Two of these hold the root of each 30 mm aluminium arm tube in a drone's hub, 102 and 140 mm from the hub's centre, between two flat plates whose inner faces lie 20 mm above and below the tube's axis. M3 screws come through both plates on the tube's centre line and 19.5 mm to either side of it; at the inner position the centre screws must be able to reach the tube, to locate it. A rotor lifts with up to 118 N at 700 mm from the hub's centre, which puts 118 x 598 / 38 = 1.9 kN on the outer holder. The tube is pushed in from outside and must come out again for repair with the plates in place. We need 6,000 a year.

The part has to space the plates, grip the tube and release it from above. I mill it from 6061 as a block 48 wide, 40 high and 10 mm thick, so its top and bottom are the plates' seats. The load is light for it: 1,900 N over 30 x 10 mm is 6 MPa.

The bore is 30.2 mm, so the tube slides, and a 0.8 mm lead-in on one face guides it. A 3 mm slit opens one side. The screw 19.5 mm out on that side passes freely through the upper half and threads into the lower, so it pinches the bore shut. The lower plate's screw uses the other end of the same thread. The opposite side stays solid, 8.9 mm thick, and acts as the hinge.

The centre threads go right through the 4.9 mm walls above and below the bore, which lets a longer screw enter the tube.

CAD program (CadQuery, mm):

```python
"""Arm clamp."""

import cadquery as cq

TUBE_D = 30
CLEAR = {3: 3.4, 4: 4.5, 5: 5.5, 6: 6.6}  # ISO 273 clearance holes
PITCH = {3: 0.5, 4: 0.7, 5: 0.8, 6: 1}
CLAMP_W = 48
CLAMP_H = 40
CLAMP_T = 10
CLAMP_SCREW_Y = 19.5
CLAMP_SLIT = 3
CLAMP_CORNER = 1.5
CLAMP_BORE = TUBE_D + 0.2
CLAMP_LEAD_IN = 0.8


def tapped(x, size, depth):
    """A blind tapped hole down from the top edge (+y), with the drill's point."""
    d = size - PITCH[size]
    drill_depth = depth + 3 * PITCH[size]
    top = CLAMP_H / 2
    return (
        cq.Workplane("XY")
        .polyline([
            (x, top),
            (x + size / 2, top),
            (x + size / 2, top - depth),
            (x + d / 2, top - depth),
            (x + d / 2, top - drill_depth),
            (x, top - drill_depth - 0.3 * d),
        ])
        .close()
        .revolve(360, (x, 0), (x, 1))
    )


# the clamp lies flat: x across the arm, y up
body = (
    cq.Workplane("XY")
    .box(CLAMP_W, CLAMP_H, CLAMP_T)
    .edges("|Z").fillet(CLAMP_CORNER)
    .faces(">Z").workplane(origin=(0, 0, 0)).hole(CLAMP_BORE)
    .faces(">Z").edges("%CIRCLE").edges(cq.selectors.RadiusNthSelector(-1))
    .chamfer(CLAMP_LEAD_IN)
)
slit = cq.Workplane("XY").box(CLAMP_W, CLAMP_SLIT, CLAMP_T, centered=(False, True, True))

# clamping screw: clearance above the slit, thread below it
screw_clearance = (
    cq.Workplane("XZ", origin=(CLAMP_SCREW_Y, CLAMP_H / 2, 0))
    .circle(CLEAR[3] / 2)
    .extrude(CLAMP_H / 2)
)
screw_thread = (
    cq.Workplane("XZ", origin=(CLAMP_SCREW_Y, 0, 0))
    .circle(3 / 2)
    .extrude(CLAMP_H / 2)
)

# threads through both walls into the bore
wall_threads = cq.Workplane("XZ").circle(3 / 2).extrude(CLAMP_H / 2, both=True)

blind_thread = tapped(-CLAMP_SCREW_Y, 3, 8)

result = (
    body.cut(slit)
    .cut(screw_clearance)
    .cut(screw_thread)
    .cut(wall_threads)
    .cut(blind_thread)
    .cut(blind_thread.mirror("XZ"))
)
```
